In a gas regulator's first stage, a spring pushes a stem down to open the cylinder valve, and an eccentric lifts it to close. This nut joins them. Heights are from the stem's shoulder, on which it seats, with the stem held up.

- Stem: M4 thread, up to +5.5 mm. The nut also clamps a steel disc, 16 mm across with a 5.6 mm hole, level with the shoulder.
- Spring: 9.1 mm outside, from +5.5 to +15.4 mm. It pushes down with 32 to 59 N and must stay centred.
- Eccentric: its top is at +9.4 mm when it holds the stem up. It reaches in to 6.4 mm from the axis, and it lifts on one side only.
- A flat roof lies at +15.4 mm, in a housing with an 18.3 mm bore.
- In a fault, gas lifts the disc with about 390 N. The nut must pass this to the roof after no more than 0.5 mm of rise.
- It is tightened from above.
- 300,000 a year.

The 390 N goes straight up through this piece, so it is a stiff zinc cup, die cast, then drilled and tapped M4.

The floor is 5.5 mm thick, which uses the stem's whole thread and puts the spring at its height. The cup's bore, 9.4 mm widening to 10 mm, centres the 9.1 mm spring.

Below +9.4 mm the outside stays under 12 mm, clear of the eccentric's end. There a flange, 18 mm across and 2 mm thick, gives the eccentric its lifting face. Being round, it works at any angle.

The top is a hexagon, 13 mm across flats, for a socket. It ends at +15.1 mm and meets the roof after 0.3 mm. In the fault the thinnest section, the wall just under the flange, has about 36 mm² and carries 390 N at 11 MPa.

The part in CadQuery (millimetres):

```python
"""Cup nut."""

from math import cos, radians, sin
import cadquery as cq

DRAFT = 1
WALL = 2
KNOB_Z = 44.5
CRANK_D = 3.5
THROW = 1.5
PAST_CENTRE = 10
CRANK = (THROW * sin(radians(PAST_CENTRE)), THROW * cos(radians(PAST_CENTRE)))
SQUEEZE = 0.2
STAGE_MIDDLE_T = 1.6
STEM_D = 4
COLLAR_TOP = 36.1
STEM_RISE = 0.3
STEM_PLATE_T = 1
NUT_R = 5.8
NUT_FLOOR = 5.5
NUT_FLANGE_R = 9
NUT_AF = 13
ROOF_Z = 55.7
STEM_PLATE_Z = COLLAR_TOP + STAGE_MIDDLE_T - 2 * SQUEEZE
NUT_Z = STEM_PLATE_Z + STEM_PLATE_T
NUT_H = KNOB_Z + CRANK[1] + CRANK_D / 2 - NUT_Z

top = ROOF_Z - WALL - STEM_RISE - NUT_Z

body = (
    cq.Workplane("XZ")
    .polyline([
        (0, 0),
        (NUT_R - 0.1, 0),
        (NUT_R + 0.1, NUT_H),
        (NUT_FLANGE_R, NUT_H),
        (NUT_FLANGE_R, NUT_H + WALL),
        (0, NUT_H + WALL),
    ])
    .close()
    .revolve(360, (0, 0, 0), (0, 1, 0))
)
body = body.edges("%CIRCLE").edges(cq.selectors.RadiusNthSelector(1)).fillet(0.25)
body = body.edges("<Z").fillet(0.4)

hexagon = (
    cq.Workplane("XY", origin=(0, 0, NUT_H + WALL))
    .polygon(6, NUT_AF / cos(radians(30)))
    .extrude(top - NUT_H - WALL, taper=DRAFT)
)

cup = (
    cq.Workplane("XZ")
    .polyline([(0, NUT_FLOOR), (NUT_R - 1.1, NUT_FLOOR), (NUT_R - 0.8, top), (0, top)])
    .close()
    .revolve(360, (0, 0, 0), (0, 1, 0))
    .edges("<Z")
    .fillet(0.3)
)

nut = body.union(hexagon).cut(cup).faces("<Z").workplane().hole(STEM_D)

result = nut
```
